One side of an arched robot body has to be closed after the rest of the underside is made, and warm air from a 2.5 W computer in the rear flap must leave through it, high up, matching inlets of about 400 mm². In mm from the crown of the outer face, the arch has radius 105 to 37° each way, 55 to 54°, then 55 straight; the cheek fills the space from 50.1 to 52.5 off the middle, between the skin's edge 1.4 deep and the underside at 27.5; it locates on the underside's inner face, 25.9 deep, and between end walls whose inner faces lie 53 down the straights; a screw pad 9 long stands in the way 3.5° ahead of the crown. It sees sun and the grip of a hand lifting 0.55 kg, and we make 50 a year.

A flat plate suits printing on its outer face, in ASA for the sun. Made apart, it leaves the underside open on this side, so that the underside can be printed without supports.

The plate is 2.4 mm thick at its rim and pocketed to 1.2 mm inside, since it carries only handling loads. A tongue 3 mm long and 1.6 mm thick follows the underside and ends at the end walls, with 0.1 mm of play at each, which places the cheek while its glue sets. The tongue is interrupted for 9.4 mm at the screw pad.

Eleven slots of 3 x 12 mm, 396 mm² in all, match the inlets. They run from 24° behind the crown to 16° ahead of it, where warm air collects. The outer edges are rounded to 1 mm for the hand.

The part in FreeCAD (millimetres):

```python
"""Far cheek. Printed apart and glued to the underside's open side. The warm air leaves through it.

x counts from the body's middle to its right, y forward from the crown, and z up from the desk on which the tips stand; the crown lies at z = 92.6.
"""

import FreeCAD as App
import Part
from FreeCAD import Vector
from math import cos, radians, sin

WALL, GAP = 2, 0.2
THIN, LIGHT = 1.6, 1.2  # walls of four beads for the underside, and of three for the cheek
SADDLE_WIDTH, SADDLE_DEPTH = 105, 27.5
CROWN_RADIUS, SHOULDER_RADIUS, TIP_RADIUS = 105, 55, 2
CROWN_ANGLE, FLAP_ANGLE, FLAP_LENGTH = 37, 54, 55
CHEEK, CHEEK_EDGE, SKIN_EDGE = 2.4, 1, 1.4
CHEEK_INSIDE = SADDLE_WIDTH / 2 - CHEEK
FLOOR_DEPTH = SADDLE_DEPTH - THIN
CHEEK_RIM = 4  # the cheeks are pocketed inside from this depth on
VENT = (3, 12)
OUTLET_ANGLES, OUTLET_DEPTH = range(-24, 17, 4), 16  # high in the far cheek
TONGUE = 3
CLOSING_X, CLOSING_ANGLE, CLOSING_SEAT = 45, 3.5, 4.5
RIB = 1.6
BOSS = 7


def slant(length, angle):
    """(y, z) of a length that leans by this angle from upright."""
    return Vector(0, length * sin(radians(angle)), length * cos(radians(angle)))


SHOULDER_OFFSET = slant(CROWN_RADIUS - SHOULDER_RADIUS, CROWN_ANGLE)
TIP_CENTRE = SHOULDER_OFFSET + slant(SHOULDER_RADIUS - SADDLE_DEPTH + TIP_RADIUS, FLAP_ANGLE) + slant(FLAP_LENGTH - TIP_RADIUS, FLAP_ANGLE + 90)
ARCH_CENTRE = Vector(0, 0, TIP_RADIUS - TIP_CENTRE.z)
CROWN = ARCH_CENTRE.z + CROWN_RADIUS


def section_point(side, angle, depth, run=0):
    """(y, z) in the saddle's section: round the crown and shoulder by an angle, then a run down the flap."""
    if angle <= CROWN_ANGLE:
        spot = ARCH_CENTRE + slant(CROWN_RADIUS - depth, angle)
    else:
        spot = ARCH_CENTRE + SHOULDER_OFFSET + slant(SHOULDER_RADIUS - depth, angle) + slant(run, angle + 90)
    return Vector(0, side * spot.y, spot.z)


def station(angle):
    """A frame on the saddle's outer face, x across, y rearward, z inward. Angles to the front count plus."""
    return App.Placement(section_point(1 if angle > 0 else -1, abs(angle), 0), App.Rotation(Vector(1, 0, 0), 180 - angle))


def arch(top, bottom, run=FLAP_LENGTH, x=0):
    """The saddle's section between two depths."""
    curves = []
    for side, out, back in ((1, top, bottom), (-1, bottom, top)):
        shoulder_out, shoulder_back = [
            [section_point(side, a, depth) for a in (CROWN_ANGLE, (CROWN_ANGLE + FLAP_ANGLE) / 2, FLAP_ANGLE)]
            for depth in (out, back)
        ]
        tip_out, tip_back = [section_point(side, FLAP_ANGLE, depth, run) for depth in (out, back)]
        curves += [
            Part.Arc(section_point(-side, CROWN_ANGLE, out), Vector(0, 0, CROWN - out), shoulder_out[0]),
            Part.Arc(*shoulder_out),
            Part.LineSegment(shoulder_out[-1], tip_out),
            Part.LineSegment(tip_out, tip_back),
            Part.LineSegment(tip_back, shoulder_back[-1]),
            Part.Arc(*reversed(shoulder_back)),
        ]
    section = Part.Face(Part.Wire([curve.toShape() for curve in curves]))
    return section.translated(Vector(x, 0, 0))


cheek = arch(SKIN_EDGE + GAP, SADDLE_DEPTH, x=SADDLE_WIDTH / 2).extrude(Vector(-CHEEK, 0, 0))
across = [e for e in cheek.Edges if abs(e.CenterOfMass.x - (SADDLE_WIDTH - CHEEK) / 2) < 0.01]
cheek = cheek.makeFillet(TIP_RADIUS, sorted(across, key=lambda e: e.CenterOfMass.z)[:2])
cheek = cheek.makeFillet(CHEEK_EDGE, [e for e in cheek.Edges if e.CenterOfMass.x > SADDLE_WIDTH / 2 - 0.01])

# Pocket inside its rim
pocket = arch(CHEEK_RIM, FLOOR_DEPTH - GAP / 2 - RIB, FLAP_LENGTH - WALL - GAP / 2, CHEEK_INSIDE)
cheek = cheek.cut(pocket.extrude(Vector(CHEEK - LIGHT, 0, 0)))

# A tongue locates it on the floor and between the end walls
tongue = arch(FLOOR_DEPTH - GAP / 2 - RIB, FLOOR_DEPTH - GAP / 2, FLAP_LENGTH - WALL - GAP / 2, CHEEK_INSIDE)
cheek = cheek.fuse(tongue.extrude(Vector(-TONGUE, 0, 0))).removeSplitter()

length, width = 2 * (CHEEK_INSIDE - CLOSING_X), BOSS + 2 + 2 * GAP
seat = Part.makeBox(length, width, CLOSING_SEAT, Vector(CLOSING_X - length / 2, -width / 2, SADDLE_DEPTH - CLOSING_SEAT - 1))
cheek = cheek.cut(seat.transformed(station(CLOSING_ANGLE).toMatrix())).removeSplitter()
cheek = cheek.makeChamfer(0.4, [e for e in cheek.Edges if e.CenterOfMass.x < CHEEK_INSIDE - TONGUE + 0.01])

vent = Part.makeBox(3 * CHEEK, *VENT, Vector(SADDLE_WIDTH / 2 - 1.5 * CHEEK, -VENT[0] / 2, OUTLET_DEPTH - VENT[1] / 2))
cheek = cheek.cut([vent.transformed(station(angle).toMatrix()) for angle in OUTLET_ANGLES])

result = cheek.removeSplitter()
Part.show(result)
```
